At each end of the drone two horizontal plates lie 52 mm apart, with an air grille across the gap. I need a post that keeps the plates apart at the nose and carries the grille.

Measure from the grille's rear face, going inward. The upper plate has a cable window that starts 28 mm in, and a lead tray begins at 26 mm, so the post must end before that. The grille is 51 mm high and 2 mm thick. Its air slots stand in columns with 24 mm of solid metal between them, and the post should hide behind that. A range sensor ends 4 mm to one side of that solid strip.

The load is light: a hand's push on the grille, say 100 N. The grille comes off for service. Make it for rain and dust, 400 a year.

A plain block meets all of this, so it is sawn from 6061 flat bar, then drilled and tapped in a jig.

It is 52 mm high to fill the gap, and 14 mm wide, which stays behind the 24 mm of solid grille without covering a slot. At 25 mm deep it ends 1 mm short of the lead tray.

One 5.5 mm hole runs from top to bottom, so a single long M5 screw clamps both plates on the post. The hole lies 19 mm behind the front face. That leaves solid metal for two M3 threads, 8 mm deep and 17 mm above and below the middle, which hold the grille and let it come off from outside. At 100 N the section is far from any limit; the screws set its size.

The part in CadQuery (millimetres):

```python
"""Nose post."""

import cadquery as cq

SIDES = (-1, 1)
PITCH = {3: 0.5, 4: 0.7, 5: 0.8, 6: 1.0, 8: 1.25, 10: 1.0}  # ISO metric coarse, and fine for M10
CLEAR = {3: 3.4, 4: 4.5, 5: 5.5, 6: 6.6, 8: 8.4}  # ISO 273 medium, and fine for M8
YOKE_GAP = 52
GRILLE_T = 2
GRILLE_Y = 468
POST_W = 14
POST_L = 25
POST_SCREW_Y = 447
GRILLE_SCREW_Z = 17


def tapped(body, points, d, depth):
    """Blind threads, with three pitches of core hole beyond them."""
    return (
        body.pushPoints(points)
        .circle(d / 2)
        .cutBlind(depth)
        .pushPoints(points)
        .circle(round(d - PITCH[d], 1) / 2)
        .cutBlind(depth + 3 * PITCH[d])
    )


POST_FACE_Y = GRILLE_Y - GRILLE_T

post = (
    cq.Workplane("XZ")
    .rect(POST_W, YOKE_GAP)
    .extrude(POST_L)
    .faces(">Z")
    .workplane(origin=(0, POST_SCREW_Y - POST_FACE_Y, YOKE_GAP / 2))
    .hole(CLEAR[5])
    .copyWorkplane(cq.Workplane("XZ"))
)
post = tapped(post, [(0, s * GRILLE_SCREW_Z) for s in SIDES], 3, 8)

result = post
```
